Please design the lower deck of a small classroom robot, 3,000 a year. Millimetres from midway between the wheels; x left, y rearward.

- Sleeve around it: inside x ±64.5, y −66.5 to 54.95, corners R23.5.
- M3 posts: (±10, −50), (±48.5, −31.2), (±50, 40).
- Wheel-motor holders: 2.9 screws (±42, ±6), 2.8 pegs (±47, ±10). Motor lugs, 17 × 10.4, sink 2.4 into the deck at (±43.5, −20.75).
- Brush motor: 2.9 screws (42.5, −35.2), (42.5, −61.8); 2.8 pegs (21.5, −39.5), (21.5, −57.5); turning neck, diameter 6, (51.5, −48.5).
- Battery: holder 58 × 31.5 passes at (0, 32), leads in front at x −25. Box: 2.9 screws (±36.5, 21), 2.8 pegs (±36.5, 29); 6 mm clips (±36.5, 38).
- Caster, M3: (−24, −19), (−24, −41).
- Dust pan: 2.6 pegs (−33.8, 2), (33.5, 10.1); 7 mm hooks catch the top edge at (0, −13.8), (22, 11.1).
- Screwdriver, 6 mm: (±14, −21).

Each wheel pushes up 4.4 N at x ±73.5.

The deck is a flat plate with 36 openings, so I laser-cut it from 3 mm acrylic; 3,000 a year then need no tool.

The wheel's push on the holder's screws gives 4.4 N × 31.5 mm = 139 N·mm. On a strip only 24 mm long, less the two screw holes, that is 139 / 25.8 mm³ = 5.4 MPa, which is low for acrylic.

The pegs set the positions, so their holes are 3 mm and the screw holes 3.4 mm. The outline stays 0.2 mm inside the sleeve all round.

The battery window is 59.4 × 32.9 mm, 0.7 mm clear on each side, with a 6 mm notch for the leads. The lug windows are 19.5 × 11.4 mm. Their corners have a 1.5 mm radius, because acrylic cracks from sharp ones. The hook windows are 11 × 3 mm slots whose edges lie under the barbs. The neck turns in a 7.5 mm hole, the clips pass 7 mm holes, and so does the screwdriver.

The model, in CadQuery:

```python
"""Base plate."""

import math
import cadquery as cq

SIDES = (-1, 1)  # right, left
DRAFT = 0.6
M3_CLEAR = 3.4
PEG_HOLE_D = 3


def both(*points):
    """Each point on the right side and on the left."""
    return [(side * x, y) for x, y in points for side in SIDES]


def slope(angle):
    return math.tan(math.radians(angle))


BODY_W, BODY_FRONT, BODY_REAR, BODY_R = 130, -67, 56, 24
FILM = 0.5
SKIN_TOP = 77.5
LAP_GAP = 0.05
PLATE, PLATE_GAP = 3, 0.2
LONG_POST = 35
SHORT_POST = 14
TOP_Z = SKIN_TOP - PLATE
SHELF_TOP = TOP_Z - SHORT_POST
SHELF_Z = SHELF_TOP - PLATE
BASE_TOP = SHELF_Z - LONG_POST
FRONT_POSTS = both((10, -50))
STOP_POSTS = both((48.5, -31.2))
REAR_POSTS = both((50, 40))
LONG_POSTS = FRONT_POSTS + STOP_POSTS + REAR_POSTS
MOUNTS, ACCESS_D = both((14, -21)), 7  # controller screws and the driver's way to them
GEAR_L = 36.5
GEAR_W = 20
CAN_L = 11.5
GEAR_END = GEAR_L - GEAR_W / 2
CAN_X = GEAR_END - CAN_L / 2
LUG_WINDOW, LUG_WINDOW_X = (19.5, 11.4), 43.5
CLAMP_SCREW_X = 42
CLAMP_SCREW_Y = 6
CLAMP_PEG_X = 47
CLAMP_PEG_Y = 10
CAP_SCREW_U = 9
CAP_SCREW_V = 13.3
CAP_PEG_U = 30
CAP_PEG_V = 9
BRUSH_AT = (51.5, -48.5)
BRUSH_HOLE_D = 7.5
PAN_RIGHT = -34.5
PAN_Z = 0.8
PAN_T = 1
PAN_WALL = 1.4
PAN_FLOOR = PAN_Z + PAN_T
PAN_REAR = 10.8
BULKHEAD_Y = -12.75
HOOK_PLAY = 0.1
HOOK_WINDOW = (11, 3)
HOOKS = [((0, BULKHEAD_Y - PAN_WALL / 2), 180), ((22, PAN_REAR), 0)]  # on a wall's outer face, and the way it looks
HOOK_LEAN = (BASE_TOP - HOOK_PLAY - PAN_FLOOR) * slope(DRAFT)
PAN_PEGS = [(PAN_RIGHT + PAN_WALL / 2, 2), (33.5, PAN_REAR - PAN_WALL / 2)]
CASTER_PITCH = 22
FRONT_CASTER = (-24, -30)
HOLDER = (58, 31.5, 29.8)
HOLDER_PLAY = 0.4
BATTERY_Y = 32
BAY = (HOLDER[0] + 2 * HOLDER_PLAY + 0.6, HOLDER[1] + 2 * HOLDER_PLAY + 0.6)
DOOR_SCREW_Y = 6  # off the middle, so that the door goes on one way only
CLIP_HOLE_D = 7
EAR_X = 36.5
BOX_SCREW_Y = -11
BOX_PEG_Y = -3
LEAD_SLOT_X = -25
LEAD_NOTCH = (6, 2)


def rounded_plate(width, height, radius, *centres):
    """A plate with rounded corners at each of the centres."""
    return cq.Workplane("XY").pushPoints(centres).rect(width, height).extrude(PLATE).edges("|Z").fillet(radius)


def deck():
    inset, rear = FILM + PLATE_GAP, BODY_REAR - FILM - LAP_GAP
    return rounded_plate(BODY_W - 2 * inset, rear - BODY_FRONT - 2 * inset, BODY_R - inset,
                         (0, (BODY_FRONT + rear) / 2))


CLAMP_SCREWS = both((CLAMP_SCREW_X, -CLAMP_SCREW_Y), (CLAMP_SCREW_X, CLAMP_SCREW_Y))
CAP_SCREWS = [(BRUSH_AT[0] - CAP_SCREW_U, BRUSH_AT[1] + side * CAP_SCREW_V) for side in SIDES]
BOX_SCREWS, DOOR_SCREWS = both((EAR_X, BATTERY_Y + BOX_SCREW_Y)), both((EAR_X, BATTERY_Y + DOOR_SCREW_Y))
FRONT_CASTER_SCREWS = [(FRONT_CASTER[0], FRONT_CASTER[1] + side * CASTER_PITCH / 2) for side in SIDES]
PEG_HOLES = [*both((CLAMP_PEG_X, -CLAMP_PEG_Y), (CLAMP_PEG_X, CLAMP_PEG_Y), (EAR_X, BATTERY_Y + BOX_PEG_Y)),
             *[(BRUSH_AT[0] - CAP_PEG_U, BRUSH_AT[1] + side * CAP_PEG_V) for side in SIDES], *PAN_PEGS]
HOOK_OUT = HOOK_LEAN + HOOK_PLAY - HOOK_WINDOW[1] / 2
HOOK_PLACES = [(x, y + HOOK_OUT * math.cos(math.radians(way))) for (x, y), way in HOOKS]

plate = (
    deck()
    .faces(">Z").workplane(origin=(0, 0, PLATE))
    .pushPoints(LONG_POSTS + CLAMP_SCREWS + CAP_SCREWS + BOX_SCREWS + FRONT_CASTER_SCREWS).hole(M3_CLEAR)
    .pushPoints(PEG_HOLES).hole(PEG_HOLE_D)
    .pushPoints(DOOR_SCREWS).hole(CLIP_HOLE_D)
    .pushPoints(MOUNTS).hole(ACCESS_D)
    .pushPoints([BRUSH_AT]).hole(BRUSH_HOLE_D)
    .cut(rounded_plate(*BAY, PLATE / 2, (0, BATTERY_Y)))
    .cut(rounded_plate(LEAD_NOTCH[0], 2 * LEAD_NOTCH[1], PLATE / 2, (LEAD_SLOT_X, BATTERY_Y - BAY[1] / 2)))
    .cut(rounded_plate(*LUG_WINDOW, PLATE / 2, *both((LUG_WINDOW_X, -CAN_X))))
    .cut(cq.Workplane("XY").pushPoints(HOOK_PLACES).slot2D(*HOOK_WINDOW).extrude(PLATE))
)

result = plate
```
